The arm of a six-rotor drone, from hub to motor. All distances are from the aircraft's centre.

It plugs into two brackets with 40.1 mm bores, at 249 to 257 and 343 to 353. A collar is bonded on from 353 to 399 and keyed by M3 set screws at 369 and 381, from above on three arms and from below on the other three. Leg clamps for a 40 mm tube grip at 515 and 547, and the motor's clamp from 736 to 775.

Three motor leads in a 9 mm sleeve enter from above at about 755. They leave sideways near 273 to sockets beside the arm, on its left looking outward from the hub, and must come away with the arm when it is drawn out.

Loads: 170 N up at 829 from the rotor, or 365 N up at 734 from a landing foot. One design for all arms, 360 a year, as light as possible.

The clamps and bores fix the outside at 40 mm, so the wall is what I can choose. Landing is the worse case. At the inner set screw it gives 365 N x (734 - 369) mm = 133 N m. With a 1 mm wall and a hole at top and bottom, 1,044 mm³ of section modulus remain: 128 MPa, even if the collar carried nothing. 7075-T6 yields at about 500 MPa, so 1 mm is enough.

The tube is sawn from stock to 526 mm, from the inner bracket to the end of the motor's clamp. The key holes, 3.2 mm, go through both walls, so one tube serves collars keyed from above and from below.

For the leads I mill a slot of 24 x 13 mm in the top, under the motor's clamp. At the root another, 13 mm wide, runs from 290 out through the tube's end, so the leads trail out with the arm. It lies in the side wall, where up-and-down bending is least.

The part in build123d (millimetres):

```python
"""Arm tube, along X with Z up; x = 0 is its hub end, 249 from the aircraft's centre."""

from build123d import *

MOTOR_R = 829
OUTER_BRACKET_T = 10
INNER_BRACKET_T = 8
OUTER_BRACKET_R, INNER_BRACKET_R = 348, 253
ARM_D, ARM_WALL = 40, 1
ARM_START, ARM_END = INNER_BRACKET_R - INNER_BRACKET_T / 2, 775
ARM_L = ARM_END - ARM_START
ROOT_SLOT_END, LEAD_SLOT_W = 290, 13  # the slot runs out at the tube's end, so that the leads trail through the outer bracket when the arm is drawn
COLLAR_R = OUTER_BRACKET_R + OUTER_BRACKET_T / 2
KEY_SCREWS, KEY_HOLE = (16, 28), 3.2
SADDLE_L = 39
SADDLE_END = ARM_END - MOTOR_R
SADDLE_MID = SADDLE_END - SADDLE_L / 2
MOTOR_SLOT_L = 24

with BuildPart() as tube:
    with BuildSketch(Plane.YZ):
        Circle(ARM_D / 2)
        Circle(ARM_D / 2 - ARM_WALL, mode=Mode.SUBTRACT)
    extrude(amount=ARM_L)
    with BuildSketch():
        with Locations((MOTOR_R + SADDLE_MID - ARM_START, 0)):
            SlotOverall(MOTOR_SLOT_L, LEAD_SLOT_W)
    extrude(amount=ARM_D, mode=Mode.SUBTRACT)
    with BuildSketch(Plane.XZ):
        SlotOverall(2 * (ROOT_SLOT_END - ARM_START), LEAD_SLOT_W)
    extrude(amount=-ARM_D, mode=Mode.SUBTRACT)
    with Locations(*[(COLLAR_R + x - ARM_START, 0) for x in KEY_SCREWS]):
        Hole(KEY_HOLE / 2)

result = tube.part
```
